The petrol bay of an open-sea boat breathes through its deck at two places, and 100 mm of water standing on deck must not run in. At each place a hood covers the passage; inside, it is 126 mm wide, 150 mm long and 137 mm high above the deck. Under the 3 mm aluminium deck the passage must take a 76 mm duct, or the socket of an in-line blower that grips from 15 mm below the deck's top downward and is held by two opposed 4.8 mm tapping screws 30 mm below it. Air should not be throttled on its way over the top. Twenty a year.

Water can only enter by climbing, so a plain standpipe is enough: 76 x 3 mm tube in 6063-T6, sawn square to 160 mm and welded into the deck.

It stands 115 mm above the deck, 15 mm more than the water asked for. That leaves 22 mm under the hood's roof. The gap round the lip is π x 76 x 22 = 5,250 mm², more than the bore's 3,850 mm², so the turn does not choke the flow.

The other 45 mm reaches down from the deck's top and gives the blower's socket 30 mm to grip. Two 3.8 mm holes, opposite each other and 15 mm from the lower end, take the tapping screws. The 3 mm wall gives them metal to bite.

Both pipes have the holes, so one piece serves with a duct or with a blower.

The model, in CadQuery:

```python
"""Vent pipe. Z points up from its lower end; the deck's top is at Z = PIPE_TAIL."""

import cadquery as cq

VENT_D = 76
PIPE_LIP = 115
PIPE_TAIL = 45
FAN_SCREW = 30
WALL = 3

pipe = (
    cq.Workplane("XY")
    .circle(VENT_D / 2)
    .circle(VENT_D / 2 - WALL)
    .extrude(PIPE_LIP + PIPE_TAIL)
)

screw_holes = (
    cq.Workplane("XZ", origin=(0, 0, PIPE_TAIL - FAN_SCREW))
    .circle(3.8 / 2)
    .extrude(VENT_D, both=True)
)

result = pipe.cut(screw_holes)
```
